Two steel strings cross a taut leather membrane on a fiddle's sound box. This piece lifts them off it and carries their vibration down to it.

What it has to do:
- Stand in the middle of the membrane, which is 0.5 mm thick and must not be marked or cut.
- Hold the strings 5 mm apart, about 8 to 9 mm above the membrane. They are 0.25 and 0.47 mm thick.
- Take up to 26 N from the strings, which bend over it by about 13 degrees. Nothing else holds it, and it must come out when they are slack.
- Be as light as is practical, since its mass dulls the tone.
- 3,000 a year.

Maple is hard enough for thin steel strings and still light: the piece weighs about 0.8 g. A round shape can be turned from rod in one go, with the notches cut afterwards.

The foot is a flat disc, 14 mm across and 3 mm thick. Its lower edge is rounded to 0.5 mm, which leaves a flat 13 mm across. Averaged over that flat's 133 mm², 26 N is only 0.20 MPa, but a taut membrane bears mainly on the rim: 26 N over 41 mm, 0.6 N/mm. A sharp corner there can mark the leather, hence the rounding. Above it a cone narrows to 9 mm at the top, 9 mm up. That saves weight and still leaves 1.2 mm of wood outside each notch.

The notches are 90 degree vees, 0.8 mm deep and 5 mm apart. A vee centres either thickness of string, so one cutter serves both. The strings' pressure keeps the bridge in place, so it needs no glue or pin.

CAD program (OpenSCAD, mm):

```openscad
// Bridge. Stands on the middle of the skin, held only by the pressure of the strings

$fn = 96;
eps = 0.01;

STRING_GAP = 5;
BRIDGE_FOOT_D = 14;
BRIDGE_FOOT = 3;
BRIDGE_TOP_D = 9;
BRIDGE_HEIGHT = 9;
BRIDGE_NOTCH = 0.8;
BRIDGE_ROUND = 0.5;  // of the foot's lower edge, so that it doesn't mark the skin

module bridge() {
    rotate_extrude()
        polygon([
            [0, 0],
            for (a = [-90 : 5 : 0]) [
                BRIDGE_FOOT_D / 2 - BRIDGE_ROUND + BRIDGE_ROUND * cos(a),
                BRIDGE_ROUND + BRIDGE_ROUND * sin(a)
            ],
            [BRIDGE_FOOT_D / 2, BRIDGE_FOOT],
            [BRIDGE_TOP_D / 2, BRIDGE_HEIGHT],
            [0, BRIDGE_HEIGHT]
        ]);
}

// a vee notch for each string
module notch() {
    translate([STRING_GAP / 2, 0, BRIDGE_HEIGHT])
        rotate([90, 0, 0])
            linear_extrude(2 * BRIDGE_FOOT_D, center = true)
                polygon([
                    [0, -BRIDGE_NOTCH],
                    [BRIDGE_NOTCH + eps, eps],
                    [-BRIDGE_NOTCH - eps, eps]
                ]);
}

difference() {
    bridge();
    notch();
    mirror([1, 0, 0]) notch();
}
```
